A weighing feeder's signal amplifier sits in a small metal box under the deck. This part holds the box on the rear beam of the fixed base.
- Datum: the top rear edge of the beam, which is 25.4 square; y = 0 is the box's middle.
- The beam has two M4 threads in its rear face, at y = ±20, 12.7 below its top.
- The box is 58 long, 64 wide and 34 high. Its floor has two 4.5 mm holes at y = ±26, which must lie 16.7 forward of the beam's rear face.
- For service, box and holder come out together to the rear after two screws are undone. The opening's upper edge is 45.5 above the beam's top.
- A shelf beside it begins at y = 36.
- A plug in the box's rear, 17 above its floor, may be pulled rearward with 50 N.
- Damp from wet wiping, 10 to 40 °C. 60 a year.

The box has to leave rearward with its holder, so the holder hooks over the beam from behind: a flat top of 45 × 64 for the box, and a flange 28 deep against the beam's rear face. Both screws are then reached through the rear opening, and nothing blocks the way out.

The top carries the box 6.5 above the beam. Under the sheet that leaves 4.6, enough for M4 nuts 3.2 high and the screw ends. Above the box, 5 remains to the opening's edge.

One fold in 1.9 sheet of 304 is strong enough. A pull of 50 N on the plug acts 36 above the flange's screws, where 55 of width is left between the holes: 50 × 36 / (55 × 1.9² / 6) = 54 MPa.

The width equals the box's, which keeps 4 clear of the shelf. All four holes are 4.5 and are cut with the blank. After folding, the piece is tumbled and passivated.

CAD program (OpenSCAD, mm):

```openscad
// Amplifier bracket. The box stands on its top, and its flange is screwed to the rear cross bar.
// The origin lies 1.9 behind and 6.5 above the bar's top rear edge; +x points to the rear and +z up.

$fn = 96;

SHEET = 1.9;
CLEAR_M4 = 4.5;
FOOT_X = 202;
TUBE = 25.4;
AMP_X = -198;
AMP_BOX = [58, 64, 34];
AMP_LIFT = 6.5;
// the amplifier's bracket
BRACKET_L = 45;
BRACKET_H = 28;
BRACKET_SCREW_Y = 20;
BRACKET_X = -FOOT_X - TUBE / 2 - SHEET;
BOX_WELL_IN = 6;
AMP_HOLES = [for (side = [-1, 1]) [BRACKET_X - AMP_X, side * (AMP_BOX[1] / 2 - BOX_WELL_IN)]];
BRACKET_DROP = AMP_LIFT + TUBE / 2;

width = AMP_BOX[1];
bend = 2 * SHEET;
eps = 0.01;

// Profile of a square bend of inside radius t: it leaves a top face at the origin toward +x and turns down.
module fold(t) {
    translate([0, -2 * t])
        intersection() {
            difference() {
                circle(2 * t);
                circle(t);
            }
            square(2 * t);
        }
}

module profile() {
    translate([-BRACKET_L, -SHEET])
        square([BRACKET_L - bend, SHEET]);
    translate([-bend, 0])
        fold(SHEET);
    translate([-SHEET, -BRACKET_H])
        square([SHEET, BRACKET_H - bend]);
}

// A screw hole through the sheet, down from its face at the origin.
module hole() {
    translate([0, 0, -SHEET - eps])
        cylinder(d = CLEAR_M4, h = SHEET + 2 * eps);
}

difference() {
    rotate([90, 0, 0])
        linear_extrude(width, center = true)
            profile();

    for (p = AMP_HOLES)
        translate(p)
            hole();

    for (side = [-1, 1])
        translate([0, side * BRACKET_SCREW_Y, -BRACKET_DROP])
            rotate([0, 90, 0])
                hole();
}
```
